The robot's arm swings about a shoulder reducer whose output stands still. We need the piece that ties that output to the fixed cheek plate beside it, with the arm's cable passing through the middle.

From the output face outward: the output is 44 mm in diameter, with a centring recess 12 mm wide and 2 mm deep and eight M4 threads, 9.5 mm deep, on a 33 mm circle. The cheek starts 8 mm away. It is 8 mm thick, with a reamed 16 mm hole, and eight M4 × 20 cap screws come through it with their heads sunk 4 mm. The turning arm cover leaves a 47 mm hole round the piece.

Peak torque is 64 N m. The cable is 3.8 mm thick and must not rub on metal. 30 a year.

This is a short round spacer that has to be concentric at both faces, so it is turned from 6061 bar.

The 44 mm flange is 8 mm thick, which fills the gap, and clears the arm cover by 1.5 mm all round. A 12 mm spigot, 1.5 mm long, centres it in the reducer without touching the recess floor. A 16 mm spigot, 2 mm long, centres the cheek.

The torque goes through friction. 64 N m on a 16.5 mm radius is 3.9 kN, or 485 N for each of eight screws. At a friction of 0.15 each must clamp with 3.2 kN. The screws pass through 4.5 mm holes: 4 mm of cheek, 8 mm of hub, and 8 mm left in the reducer's threads.

The bore is 9 mm, wide enough to line with a rubber grip round the cable. Its outer mouth has a 1.5 mm chamfer.

CAD program (build123d, mm):

```python
"""Shoulder hub. Z is 0 at the reducer's output face and runs into the reducer, so the cheek lies toward -Z."""

import math
from collections import namedtuple
from build123d import *

CHEEK_Y = 50
STEM_BORE = 9
SHOULDER_FACE = 42
HUB_PILOT = 16
Brake = namedtuple("Brake", "d t disc")
BIG_BRAKE = Brake(44, 14, 33)
Size = namedtuple("Size", "name gear ratio d bolts circle output out_bolts out_circle out_screw cup stator rotor front rear brake")
LARGE = Size("Shoulder", 20, 160, 70, 8, 62, 44, 8, 33, 4, 48, 54, 36, 25, 50, BIG_BRAKE)
SPIGOT = 2
OUT_RECESS = 12
SLIP = 0.03
CLEAR = {2.5: 2.9, 3: 3.4, 4: 4.5, 5: 5.5, 6: 6.6}
SINK, DRILL_POINT, LEAD_IN = 2.24, 118, 0.3
DOWN = (0, 0, -1)
Bore = namedtuple("Bore", "at along d depth tap thread sink counter ream blind", defaults=(0, 0, 0, None, False, False))


def clearance(at, along, size, depth, sunk=False, counter=None):
    return Bore(at, along, CLEAR[size], depth, sink=SINK * size * sunk, counter=counter)


def polar(r, angle, *z):
    return (r * math.cos(math.radians(angle)), r * math.sin(math.radians(angle)), *z)


def circle_of(d, count, start=0):
    return [polar(d / 2, start + 360 * k / count) for k in range(count)]


def drill(holes):
    """Takes the holes out of the part that is being built."""
    tools = []
    for h in holes:
        if h.tap:
            side = [(h.tap / 2, -1), (h.tap / 2, h.thread)] + [(h.d / 2, h.thread), (h.d / 2, h.depth)] * h.blind
        elif h.sink:
            side = [(h.sink / 2, -1), (h.sink / 2, 0), (h.d / 2, (h.sink - h.d) / 2), (h.d / 2, h.depth)]
        elif h.counter:
            side = [(h.counter[0] / 2, -1), (h.counter[0] / 2, h.counter[1]), (h.d / 2, h.counter[1]), (h.d / 2, h.depth)]
        else:
            side = [(h.d / 2, -1), (h.d / 2, h.depth)]
        tip = h.depth + h.blind * h.d / 2 / math.tan(math.radians(DRILL_POINT / 2))
        outline = Wire.make_polygon([(r, 0, z) for r, z in [(0, -1), *side, (0, tip)]])
        tools.append(Plane(h.at, z_dir=h.along) * Solid.revolve(Face(outline), 360, Axis.Z))
    add(tools, mode=Mode.SUBTRACT)


def broken(outline):
    """An outline of (diameter, z) or (diameter, z, chamfer), with its chamfers laid in."""
    points = []
    for before, here, after in zip(outline[-1:] + outline, outline, outline[1:] + outline[:1]):
        corner = Vector(here[0] / 2, here[1])
        ends = [corner + (Vector(p[0] / 2, p[1]) - corner).normalized() * here[2] for p in (before, after)] if len(here) > 2 else [corner]
        points += [(round(2 * p.X, 4), round(p.Y, 4)) for p in ends]
    return points


def section(outline):
    """Half the section of a round piece about Z."""
    return Face(Wire.make_polygon([(d / 2, 0, z) for d, z in broken(outline)]))


HUB_T = CHEEK_Y - SHOULDER_FACE
SHOULDER_HUB = [(HUB_PILOT - SLIP, -HUB_T - SPIGOT, LEAD_IN), (HUB_PILOT - SLIP, -HUB_T), (LARGE.output, -HUB_T, LEAD_IN), (LARGE.output, 0, LEAD_IN), (OUT_RECESS - SLIP, 0), (OUT_RECESS - SLIP, SPIGOT - 0.5, LEAD_IN), (STEM_BORE, SPIGOT - 0.5), (STEM_BORE, -HUB_T - SPIGOT, 1.5)]
HUB_HOLES = [clearance((x, y, 0), DOWN, 4, HUB_T) for x, y in circle_of(LARGE.out_circle, LARGE.out_bolts)]
outline = SHOULDER_HUB
holes = HUB_HOLES

with BuildPart() as piece:
    revolve(section(outline), Axis.Z)
    if holes:
        drill(holes)

result = piece.part
```
